First gear of a cleaning robot's drive: it sits on the shaft of a small brushed motor and turns a crown gear below. Distances are from the motor's face, in mm.
- Shaft: 2 diameter, knurled, 9 long.
- The motor's bearing boss ends at 1.6.
- Crown gear: 32 teeth, module 0.5. Its axis is at 14.5, and its teeth stand between 7.8 and 8.65 from that axis. Their pitch plane is 2.1 below the motor's axis, and the disc's face is 2.65 below.
- A small gear in the middle of the crown has a tip radius of 3.95, so the room ends at 10.5.
- Reduction 4:1.
- 9,500 rpm under load, 13,000 free; stall torque 3.7 mN·m.
- It must not creep along the shaft or split in years of use.
- 200,000 yearly.

A reduction of 4:1 against 32 teeth means eight teeth, shifted outward by 0.2 of the module so that they mesh at 2.1. The load is small: 3.7/2.1 = 1.8 N even at stall. The danger is splitting, because only 0.47 mm of plastic is left between tooth root and shaft.

So the teeth do not grip at all. Their bore is 2.01 and slips on. A plain hub beyond them, 4.4 across with 1.2 mm of wall, does the holding. Its bore is 1.97, a stretch of only 1.5%, and the shaft's knurl carries the torque.

The hub is closed by a 0.8 floor that meets the shaft's end. This sets the teeth between 4.4 and 7.2 from the motor, across the crown's teeth, and ends the part at 9.8, short of the small gear.

Acetal runs quietly at this speed. It is injection moulded with the gate in the middle of the closed end, so the gripping ring has no weld line.

The part in FreeCAD (millimetres):

```python
"""Motor pinion. z = 0 is the open end of the teeth, 4.4 from the motor's face; z runs away from the motor."""

import math
import FreeCAD as App
import Part
from FreeCAD import Vector

DRAFT = 1
PINION_GRIP = 0.03
MODULE = 0.5
PRESSURE_ANGLE = 20
BACKLASH = 0.08
PINION_SHIFT = 0.2
MOTOR_TEETH = 8
SHAFT_D, GEAR_HUB_D = 2, 4.4
BLIND_T = 0.8
MOTOR_PINION_L = 2.8
MOTOR_HUB_L = 2.6


def polar(r, angle):
    return Vector(r * math.cos(math.radians(angle)), r * math.sin(math.radians(angle)), 0)


def teeth(count, shift=0.0, module=MODULE):
    """Involute spur teeth, the first on +x; the tips are shortened so that small pinions run free."""
    angle, pitch_r = math.radians(PRESSURE_ANGLE), module * count / 2
    base_r, root_r, tip_r = pitch_r * math.cos(angle), pitch_r - module * (1.25 - shift), pitch_r + module * (0.9 + shift / 2)
    thick = module * (math.pi / 2 + 2 * shift * math.tan(angle)) - BACKLASH / 2

    def flank(r, middle, side):
        roll = math.acos(min(1, base_r / r))
        return polar(r, middle + side * math.degrees(thick / 2 / pitch_r + math.tan(angle) - angle - math.tan(roll) + roll))

    start_r, edges = max(base_r, root_r), []
    mid_r = (start_r + tip_r) / 2
    for k in range(count):
        middle = k * 360 / count
        if start_r > root_r:
            edges.append(Part.LineSegment(flank(root_r, middle, -1), flank(start_r, middle, -1)).toShape())
        edges.append(Part.Arc(*(flank(r, middle, -1) for r in (start_r, mid_r, tip_r))).toShape())
        edges.append(Part.Arc(flank(tip_r, middle, -1), polar(tip_r, middle), flank(tip_r, middle, 1)).toShape())
        edges.append(Part.Arc(*(flank(r, middle, 1) for r in (tip_r, mid_r, start_r))).toShape())
        if start_r > root_r:
            edges.append(Part.LineSegment(flank(start_r, middle, 1), flank(root_r, middle, 1)).toShape())
        edges.append(Part.Arc(flank(root_r, middle, 1), polar(root_r, middle + 180 / count), flank(root_r, middle + 360 / count, -1)).toShape())
    return Part.Face(Part.Wire(edges))


def peg(d, z0, z1, taper=DRAFT):
    """A round boss or cored hole, d across at z0; it narrows toward z1 by the taper."""
    height = z1 - z0
    if not taper:
        return Part.makeCylinder(d / 2, height, Vector(0, 0, z0))
    return Part.makeCone(d / 2, d / 2 - height * math.tan(math.radians(taper)), height, Vector(0, 0, z0))


def bore(d, z0, z1, lead):
    """A hole from its chamfered mouth at z0 to z1."""
    mouth = Part.makeCone(d / 2 + lead, d / 2, lead, Vector(0, 0, z0))
    return mouth.fuse(Part.makeCylinder(d / 2, z1 - z0 - lead, Vector(0, 0, z0 + lead)))


end = MOTOR_PINION_L + MOTOR_HUB_L
pinion = teeth(MOTOR_TEETH, PINION_SHIFT).extrude(Vector(0, 0, MOTOR_PINION_L))
pinion = pinion.fuse(peg(GEAR_HUB_D, MOTOR_PINION_L, end)).removeSplitter()
pinion = pinion.cut(bore(SHAFT_D + 0.01, 0, MOTOR_PINION_L, lead=0.15))
pinion = pinion.cut(peg(SHAFT_D - PINION_GRIP, MOTOR_PINION_L, end - BLIND_T, taper=0))

result = pinion.removeSplitter()
Part.show(result)
```
